The left half of a child's scooter frame meets a right half at the middle plane; outdoors in the dry they carry 270 N anywhere on the deck, between axles 510 mm apart. From the rear axle's centre (x rearward, y up, z left), steering bushings with 32.9 mm sleeves, 42.2 mm skirts and a 4 x 4 mm key at each side fit a head tube from (-485, 122) to (-470, 207); a rocker switch for a 19.2 x 13 mm opening sits at (-423, 177), a 101 x 47 x 70 mm battery at (-256.5, -12) and an 83 x 44 x 1.6 mm board across x = -182; the deck lands at y = 9, with screws at x = -295, -170 and -60, z = 50; a gearbox plate with three 3.9 mm holes on a 15 mm radius bears at z = 70 round the 10 mm axle; from it a motor in a 33.6 mm round cover reaches in to z = 22 at (-89, -12), and its leads enter the spine there. Make 60,000 a year; we cannot weld plastics.

The half has to be head tube, neck, battery box, spine and axle housing at once, so it is injection moulded in 30% glass-filled polypropylene. The mould opens sideways from the middle plane, which leaves the hollow open. A slide from above forms the deck's flat seat and its three screw holes, which lie across that draw. Most walls are 3 mm with 1 degree of draft.

With 270 N at x = -148 the spine sees 28 N m. The closed section is at least a 38 mm tube with 3 mm walls (2,680 mm³), so about 10 MPa.

Screws replace plastic welding. Six bosses along the seam and one inside the box have 2.8 mm pilots for 3.5 mm screws. Between them 22 pins, 6 mm across and 3 mm long, limit the sliding of the halves when the frame twists. Ribs hold the battery with 0.7 mm of room, and two more form the board's slot. A shelf reaching z = 55 takes the deck screws. Three bosses behind the end wall take the gearbox.

CAD program (CadQuery, mm):

```python
"""Left frame."""

import math
import cadquery as cq


def along(x, y, length, angle):
    """The point that far from (x, y) at that angle."""
    return x + length * math.cos(math.radians(angle)), y + length * math.sin(math.radians(angle))


def at(x, y, turn=0):
    return cq.Location((x, y, 0), (0, 0, turn))


WHEEL_R = 82.5
WHEELBASE = 510
RAKE = 12
TILT = 2
WALL = 3
DRAFT = 1
AXLE = 10
RUNNING = 0.25
PILOT = 2.8
CLEAR = 3.9
HEAD_D, HEAD_BORE, HEAD_ENDS = 42, 33, (142.5, 228.5)
FLANGE = 7.5
SLEEVE_L = 20
KEY_W = 4
KEY_H = 4
TOP, BOX_X, BOX_FLOOR, BOX_W, SHELF_W = 9, (-316, -148), -39, 45, 55
SPINE_R = 19
SPINE_Y = -10
SPINE_BLEND = 4.5
TUBE_R = 34
LEFT_END = 70
NECK = [  # x, y, slant of the section, half depth, half width
    (-475, 169, 80, 34, 16), (-449, 161, 66, 31, 17), (-428, 139, 42, 26, 17),
    (-411, 107, 26, 21.5, 17), (-398, 74, 20, 19.5, 17), (-386, 42, 25, 19, 17),
    (-369, 15, 42, 19, 18), (-344, -6, 66, 21, 19), (-311, -15, 90, 23.5, 21)]  # its underside runs into the box's floor
GUSSETS, KEEL = [(-11, 46, 2, BOX_W - 1), (TOP - 2.5, 50, 6, SHELF_W - 1)], 50  # y, length at seam and tip, width
FRAME_SCREWS = [(-448, 148), *[NECK[k][:2] for k in (3, 5, 7)], (-135, SPINE_Y), (-60, SPINE_Y)]
SPIGOT = 2
BOX_SCREW = (-170, -19)
BOX_JOINT = 27  # where this half's boss meets the right half's long one
SEAM_PIN_D, SEAM_PIN_L, SEAM_IN, SEAM_CORE = 6, 3, 4.7, 3.2  # pins that limit how far the halves slide as the frame twists
NECK_PINS = [along(x, y, side * (deep - SEAM_IN), slant) for x, y, slant, deep, _ in NECK[1:-1] for side in (-1, 1)]
TOP_PINS, KEEL_PINS = [[(x, y) for x in range(-138, -40, 30)] for y in (TOP - SEAM_IN, SPINE_Y - SPINE_R + SEAM_IN)]
SEAM_PINS = NECK_PINS + TOP_PINS + KEEL_PINS
MOUNT_SCREWS = [along(0, 0, 15, angle) for angle in (30, 150, 270)]  # hold the gearbox; driven from outside, through the output gear
DECK_SCREWS, DECK_SCREW_Z = (-295, -170, -60), 50
ROCKER_AT = at(-423, 177, 128)
BATTERY = (101, 47, 70)
BATTERY_X = -256.5
BATTERY_PLAY = 0.7
BOARD = (83, 44, 1.6)
BOARD_X = -181.8
STAGES = [(0.8, 10, 47, 0.3), (1, 10, 42, 0.4), (1.5, 10, 54, 0.4)]  # module, pinion, wheel, shift: 106.6 to 1
AIM_FAST = -14
AIM_SLOW = 30
CENTRES = [module * (pinion + wheel) / 2 for module, pinion, wheel, _ in STAGES]
SECOND = along(0, 0, -CENTRES[2], AIM_SLOW)
FIRST = along(*SECOND, -CENTRES[1], AIM_FAST)
MOTOR = along(*FIRST, -CENTRES[0], AIM_FAST)
FRONT = cq.Location((0, 0, WHEEL_R), (0, RAKE, 0))
BODY = cq.Location((WHEELBASE, 0, WHEEL_R), (0, TILT, 0))
LEFT = cq.Location((0, 0, 0), (90, 0, 0))
FRAME = BODY * LEFT
HEAD = FRAME.inverse * FRONT


def group(shapes):
    return cq.Workplane("XY").newObject(list(shapes))


def placed(shape, *locations):
    """A copy of the shape at each location."""
    return group(shape.moved(location) for location in locations)


def lean(height, draft=DRAFT):
    return abs(height) * math.tan(math.radians(draft))


def post(r, z0, z1, draft=0.7):
    """A round post, radius r at z0, that narrows toward z1."""
    height, foot, way = abs(z1 - z0), cq.Vector(0, 0, z0), cq.Vector(0, 0, 1 if z1 > z0 else -1)
    if not draft:
        return cq.Solid.makeCylinder(r, height, foot, way)
    return cq.Solid.makeCone(r, r - lean(height, draft), height, foot, way)


def pilot(d, z0, z1):
    """A cored hole, d across at mid depth, open at z0."""
    return post((d + lean(z1 - z0, 0.6)) / 2, z0, z1, 0.6)


def bearing(d, z0, waist, z1):
    """A cored bore whose two pins meet at its waist, d across."""
    return turned((0, z0), (d / 2 + lean(waist - z0, 0.6), z0), (d / 2, waist), (d / 2 + lean(z1 - waist, 0.6), z1), (0, z1))


def block(x0, x1, y0, y1, z0, z1, draft=DRAFT):
    """A block of that outline at z0 that narrows toward z1."""
    plane = cq.Plane(origin=((x0 + x1) / 2, (y0 + y1) / 2, z0), xDir=(1, 0, 0), normal=(0, 0, 1 if z1 > z0 else -1))
    return cq.Workplane(plane).rect(x1 - x0, y1 - y0).extrude(abs(z1 - z0), taper=draft).val()


def turned(*points):
    """Points (r, z) revolved about z."""
    return cq.Workplane("XZ").polyline(points).close().revolve(360, (0, 0, 0), (0, 1, 0)).val()


def neck(inset):
    """The swan neck from head tube to battery box, on the left of the seam."""
    sections = []
    for x, y, slant, deep, wide in NECK:
        a, high = deep - inset, (wide - inset + 2) * 4 / 3
        plane = cq.Plane(cq.Location((x, y, -2), (0, 0, slant)) * LEFT)
        points = [plane.toWorldCoords(p) for p in ((-a, 0), (0.5 - a, high), (a - 0.5, high), (a, 0))]
        sections.append(cq.Wire.assembleEdges([cq.Edge.makeBezier(points), cq.Edge.makeLine(points[-1], points[0])]))
    return cq.Solid.makeLoft(sections)


def spine(inset, x0, x1):
    r = SPINE_R - inset
    return (
        cq.Workplane("YZ", origin=(x0, 0, 0))
        .moveTo(TOP - inset, 0)
        .lineTo(TOP - inset - lean(r), r)
        .lineTo(SPINE_Y, r)
        .tangentArcPoint((SPINE_Y - r, 0), relative=False)
        .close()
        .extrude(x1 - x0)
        .val()
    )


def rocker_block(long, wide, top, deep):
    """A block in the neck's back, square to the rocker switch and drafted from the seam."""
    return block(-long / 2, long / 2, -top, deep, 0, wide / 2).moved(ROCKER_AT)


def head_bore():
    """Each end is a seat with the taper of a bushing's sleeve."""
    (low, high), r, seat = HEAD_ENDS, HEAD_BORE / 2, SLEEVE_L - FLANGE
    mouth, throat = r + lean(1, 0.6), r - lean(seat, 0.6)
    return turned((0, low - 1), (mouth, low - 1), (throat, low + seat), (throat, high - seat), (mouth, high + 1), (0, high + 1)).moved(HEAD)


def key_notches():
    """For the bushings' keys, at the head tube's side and under their skirts."""
    wide, deep = KEY_W / 2 + 0.15, KEY_H + 0.25
    return [block(-wide, wide, z - deep, z + deep, HEAD_D / 2 + 1, HEAD_BORE / 2 - 1).moved(HEAD * LEFT) for z in HEAD_ENDS]


def rocker_cut_out():
    return rocker_block(19.4, 13.2, 1, 4)  # for a 21 x 15 rocker switch


def seam_cores():
    return [pilot(SEAM_CORE, -SEAM_PIN_L, 15.5 if p in TOP_PINS else 6.5).moved(at(*p)) for p in SEAM_PINS]


def frame_room(end, bosses):
    """The hollow of a half, less what stands in it."""
    side, (x0, x1), floor = BOX_W - WALL, BOX_X, BOX_FLOOR + WALL
    room = (
        cq.Workplane(obj=neck(WALL))
        .union(block(x0 + WALL, x1 - WALL, floor, TOP + WALL, 0, side))
        .union(spine(WALL, x1 - 2 * WALL, -TUBE_R / 2))
        .union(post(TUBE_R - WALL, 0, end - WALL, DRAFT))
    )
    for x, y, slant, deep, wide in (NECK[4], NECK[6]):  # ribs across the neck
        room = room.cut(block(-deep, deep, -1.1, 1.1, wide, 6).moved(at(x, y, slant)))
    # ribs beside the battery
    rib = block(-1, 1, floor - 1, -5, side, BATTERY[2] / 2 + BATTERY_PLAY)
    room = room.cut(placed(rib, *[at(BATTERY_X + x, 0) for x in (-30, 30)]))
    # its end stops
    stop = block(-1.2, 1.2, floor - 1, -5, side, 28)
    room = room.cut(placed(stop, *[at(BATTERY_X + way * (BATTERY[0] / 2 + BATTERY_PLAY + 1.2), 0) for way in (-1, 1)]))
    # the board's slot
    slot = block(-1, 1, floor - 1, TOP - 4, side, side - 3.5)
    room = room.cut(placed(slot, *[at(BOARD_X + way * (BOARD[2] / 2 + 1.05), 0) for way in (-1, 1)]))
    room = room.cut(post(8.3, end - WALL, end - 18))  # axle bearing
    web = block(7, TUBE_R, -1.1, 1.1, end - WALL, end - 14)
    room = room.cut(placed(web, *[at(0, 0, angle) for angle in (90, 210, 330)]))
    return room.cut(group(bosses))


def frame_half(end, bosses):
    """A half of the frame as it lies on the left."""
    x0, x1 = BOX_X
    # blend from the box's rear wall into the spine
    r, far = SPINE_R - 0.3, SPINE_BLEND + 0.5
    blend = (
        cq.Workplane("XZ")
        .moveTo(0, far)
        .lineTo(0, -1)
        .lineTo(r + far, -1)
        .lineTo(r + far, 0)
        .lineTo(r + SPINE_BLEND, 0)
        .tangentArcPoint((r, SPINE_BLEND), relative=False)
        .lineTo(r, far)
        .close()
        .revolve(360, (0, 0, 0), (0, 1, 0))
        .val()
        .moved(cq.Location((x1 - 0.6, SPINE_Y, 0), (0, 90, 0)))
    )
    half = (
        cq.Workplane(obj=neck(0))
        .union(post(HEAD_D / 2, *HEAD_ENDS, 0).moved(HEAD))
        .union(block(x0, x1, BOX_FLOOR, TOP + 2, 0, BOX_W))
        .union(block(x0 + 0.1, -TUBE_R + 6, TOP - 4, TOP + 2, 0, SHELF_W))
        .union(blend)
        .cut(block(x0 - 1, -TUBE_R + 8, TOP, TOP + 5, -1, SHELF_W + 1, 0))  # the deck's flat seat
        .union(spine(0, x1 - WALL, -TUBE_R / 2))
        .union(post(TUBE_R, 0, end, DRAFT))
        .union(rocker_block(28, 20, 0, 14))
    )
    for y, root, tip, wide in GUSSETS:
        half = half.union(
            cq.Workplane("XY")
            .moveTo(x0 + 2 - root / 2, y)
            .rect(root, 4.2)
            .workplane(offset=wide)
            .moveTo(x0 + 2 - tip / 2, y)
            .rect(tip, 3)
            .loft(ruled=True)
        )
    # keel from the box's floor to the spine
    keel = (
        cq.Workplane("XY")
        .polyline([(x1 - 2, BOX_FLOOR + 0.2), (x1 + 2, BOX_FLOOR + 0.2), (x1 + KEEL, SPINE_Y - SPINE_R + 1), (x1 + KEEL, SPINE_Y - 10), (x1 - 2, SPINE_Y - 10)])
        .close()
        .extrude(4, taper=DRAFT)
    )
    beyond_seam = cq.Workplane("XY").box(2000, 2000, 100, centered=(True, True, False)).translate((0, 0, -100))
    deck_holes = placed(post(CLEAR / 2, -5, 5, 0), *[cq.Location((x, TOP, DECK_SCREW_Z), (90, 0, 0)) for x in DECK_SCREWS])
    return (
        half.union(keel)
        .cut(frame_room(end, bosses))
        .cut(group([head_bore(), *key_notches(), rocker_block(23.5, 15.5, -2, 16), rocker_cut_out()]))
        .cut(beyond_seam)
        .cut(bearing(AXLE + RUNNING, end - 18, end - 1.5, end))
        .cut(deck_holes)
    )


bosses = [post(4.1, 20, -3).moved(at(*p)) for p in FRAME_SCREWS] + [post(4.1, LEFT_END, LEFT_END - 17).moved(at(*p)) for p in MOUNT_SCREWS]
bosses += [post(4.2, BOX_W, BOX_JOINT).moved(at(*BOX_SCREW))] + [post(SEAM_IN, 20, -3).moved(at(*p)) for p in SEAM_PINS]
frame_screws = [at(*p) for p in FRAME_SCREWS]
half = (
    frame_half(LEFT_END, bosses)
    .union(placed(post(3.9, 0, -SPIGOT), *frame_screws))
    .cut(placed(pilot(PILOT, -SPIGOT, 14.5), *frame_screws))
    .union(placed(post(SEAM_PIN_D / 2, 0, -SEAM_PIN_L), *[at(*p) for p in SEAM_PINS]))
    .cut(group(seam_cores()))
    .cut(pilot(PILOT, BOX_JOINT, BOX_W - WALL).moved(at(*BOX_SCREW)))
    .cut(placed(pilot(PILOT, LEFT_END, LEFT_END - 14.5), *[at(*p) for p in MOUNT_SCREWS]))
    .cut(post(4, SPINE_R - 6, SPINE_R + 1, 0).moved(at(*MOTOR)))  # way for the motor's leads
)

result = half
```
